Please design the connector panel at the back of a 24 V laboratory instrument. All positions are from the centre of the housing's end, seen from behind.

The housing is 104 × 124 mm there, with 2 mm corners and six ports for 3.5 mm tapping screws, ±47 mm sideways at heights 0 and ±57 mm.

Four 9-pin D connectors sit on a board inside, 16 mm to the right at heights 33, 11, −11 and −33 mm. Their flanges touch the panel's inner face, and their shells stand 6 mm out from the flanges. The largest shell is 18.7 × 9.3 mm. Each connector has M3 inserts 12.5 mm to either side for the posts that hold the plug's screws.

The user must reach the setting switches, 22 mm left and 26 mm down, and see two indicator lamps, 46 mm up and 6 and 16 mm to the right. We build 1,000 a year for rooms up to 45 °C.

Plugs decide the thickness. The shells stand 6 mm beyond their flanges, so a 1.5 mm panel leaves 4.5 mm for the plug to grip; 3 mm sheet would leave only 3 mm. The panel is flat 5052-H32, laser cut and painted, with the housing's outline and six 3.9 mm screw holes.

Each D opening is 19.4 × 10.4 mm. Round the largest shell that leaves 0.55 mm above and below and about 0.25 mm at the slanted sides, which allows for connectors soldered slightly off their places. One opening size serves all four.

A 3.5 mm hole on each side of an opening passes the M3 stud of a jack post. The post clamps the connector's flange to the panel, so a pull on the plug goes into the sheet and not only into solder joints. The web between hole and opening is 1.9 mm, more than the sheet's thickness. A 3.2 mm hole would leave the stud only 0.1 mm all round, and paint takes some of that, so a connector 0.2 mm off its place would clear its opening but could not take its posts. 3.5 mm gives 0.25 mm, as at the shell's sides.

A 24 × 11 mm window reaches the switches, and two 3.5 mm holes show the lamps.

The model, in build123d:

```python
"""Rear plate."""

from build123d import *

BOX_W = 104
BOX_H = 124
BOX_ROUND = 2
REAR_T = 1.5
END_SCREW_Y, END_SCREW_Z, END_SCREW_HOLE = 47, 57, 3.9
END_SCREWS = [(y, z) for y in (-END_SCREW_Y, END_SCREW_Y) for z in (-END_SCREW_Z, 0, END_SCREW_Z)]
JACK_HOLE = 3.5  # gives the M3 stud as much play as the shell has at its sides
DSUB_U = 16
DSUB_VS = (33, 11, -11, -33)
DSUB_SCREW = 12.5
DIP_AT, DIP_WINDOW, LEDS, LED_HOLE = (-22, -26), (24, 11), ((6, 46), (16, 46)), 3.5
CUT = Mode.SUBTRACT


def end_plate():
    with BuildSketch() as outline:
        RectangleRounded(BOX_W, BOX_H, BOX_ROUND)
        with Locations(END_SCREWS):
            Circle(END_SCREW_HOLE / 2, mode=CUT)
    return outline.sketch


def d_shape(width, height):
    with BuildSketch() as shell:
        Trapezoid(width, height, 80, rotation=180)
        fillet(shell.vertices(), height / 4)
    return shell.sketch


with BuildPart() as plate:
    with BuildSketch():  # openings
        add(end_plate())
        with Locations([(DSUB_U, v) for v in DSUB_VS]):
            add(d_shape(19.4, 10.4), mode=CUT)
            with GridLocations(2 * DSUB_SCREW, 0, 2, 1):
                Circle(JACK_HOLE / 2, mode=CUT)
        with Locations(DIP_AT):
            RectangleRounded(*DIP_WINDOW, 1, mode=CUT)
        with Locations(*LEDS):
            Circle(LED_HOLE / 2, mode=CUT)
    extrude(amount=REAR_T)

result = plate.part
```
